This part holds one end of an open AT5 timing belt, 25 mm wide, and lets a fitter draw the belt tight. It lies on a flat aluminium beam with four M5 threads at ±7.5 mm along the belt and ±22.5 mm across it; the belt's back is to lie about 7.5 mm above the beam, teeth down, and a flat plate is screwed down over it through the same four screws. An M4 threaded rod pulls from the belt's free end, on the belt's centre line and 3 mm above the beam. The clamp must move by 7 mm, one 5 mm tooth pitch plus the belt's stretch, and then hold a pull of up to 1.1 kN. Each robot has one, so 250 are made a year.

The belt must be held by its teeth and still be adjustable, so the clamp is a toothed slide, milled from 6061-T6 flat bar.

Six gaps at 5 mm pitch share the 1.1 kN at about 180 N a tooth. Each is 3.8 mm wide and 1.4 mm deep, so a 1.2 mm tooth does not bottom. The lips beside the belt are 1.3 mm high; the belt is 1.5 mm thick between its teeth, so the cover plate squeezes it by 0.2 mm before it meets the lips.

The screw holes are slots with 7 mm of travel. With 5.5 mm of width they leave 2.5 mm of metal between neighbours on the 15 mm pitch.

A heel, 12 × 12 mm, extends the 32 × 56 mm body toward the rod. It has an M4 thread 9 mm deep at mid-height of the 6 mm base, and 6 mm radii lead into the body.

The model, in CadQuery:

```python
"""Tension clamp. z = 0 is the floor that the belt lies on, 6 mm above the beam; the rod pulls toward -x."""

import cadquery as cq

PITCH = {3: 0.5, 4: 0.7, 5: 0.8, 6: 1, 8: 1.25, 12: 1.75}
CLEARANCE = {3: 3.4, 4: 4.5, 5: 5.5, 6: 6.6, 8: 9, 12: 13.5}
BELT_PITCH = 5
Y_BELT_W = 25
CLAMP_L, CLAMP_W, CLAMP_T, CLAMP_TEETH, CLAMP_GROOVE, CLAMP_GROOVE_DEPTH = 32, 56, 6, 6, 3.8, 1.4
CLAMP_PLAY, BELT_GRIP = 0.5, 1.3  # the lips leave the belt squeezed by 0.2
CLAMP_SLIDE = 7
HEEL_L = 12
HEEL_W = 12
DRAW_M = 4
DRAW_IN = 8
CLAMP_HOLES = [(x, y) for x in (-7.5, 7.5) for y in (-22.5, 22.5)]
HEEL = cq.Workplane("YZ", origin=(-CLAMP_L / 2 - HEEL_L, 0, -CLAMP_T / 2))


def thread(place, m, depth):
    """Tapped holes; a blind one is drilled two pitches deeper."""
    pitch = PITCH[m]
    drilled = place.circle((m - pitch) / 2).extrude(depth + 2 * pitch)
    return place.circle(m / 2).extrude(depth).union(drilled)


def belt_seat(width, slide):
    """The channel, the gaps for the AT5 teeth and the screws' holes of a clamp."""
    channel = cq.Workplane("XY").box(
        2 * CLAMP_L, width + 2 * CLAMP_PLAY, BELT_GRIP, centered=(True, True, False)
    )
    gaps = (
        cq.Workplane("XY", origin=(0, 0, -CLAMP_GROOVE_DEPTH))
        .rarray(BELT_PITCH, 1, CLAMP_TEETH, 1)
        .slot2D(width + CLAMP_GROOVE, CLAMP_GROOVE, 90)
        .extrude(CLAMP_GROOVE_DEPTH + BELT_GRIP)
    )
    holes = (
        cq.Workplane("XY", origin=(0, 0, -CLAMP_T))
        .pushPoints(CLAMP_HOLES)
        .slot2D(slide + CLEARANCE[5], CLEARANCE[5])
        .extrude(CLAMP_T + BELT_GRIP)
    )
    return channel.union(gaps).union(holes)


a, b, heel = CLAMP_L / 2, CLAMP_W / 2, HEEL_W / 2
half = [(a, b), (-a, b), (-a, heel), (-a - HEEL_L, heel)]
clamp = (
    cq.Workplane("XY", origin=(0, 0, -CLAMP_T))
    .polyline(half + [(x, -y) for x, y in half[::-1]])
    .close()
    .extrude(CLAMP_T + BELT_GRIP)
    .edges("|Z and (>X or <X or >Y or <Y)")
    .fillet(2)
    .edges("|Z")
    .edges(cq.selectors.BoxSelector((-a - 1, -heel - 1, -CLAMP_T), (-a + 1, heel + 1, BELT_GRIP)))
    .fillet(6)
    .cut(belt_seat(Y_BELT_W, CLAMP_SLIDE))
    .cut(thread(HEEL, DRAW_M, DRAW_IN + 1))
)

result = clamp
```
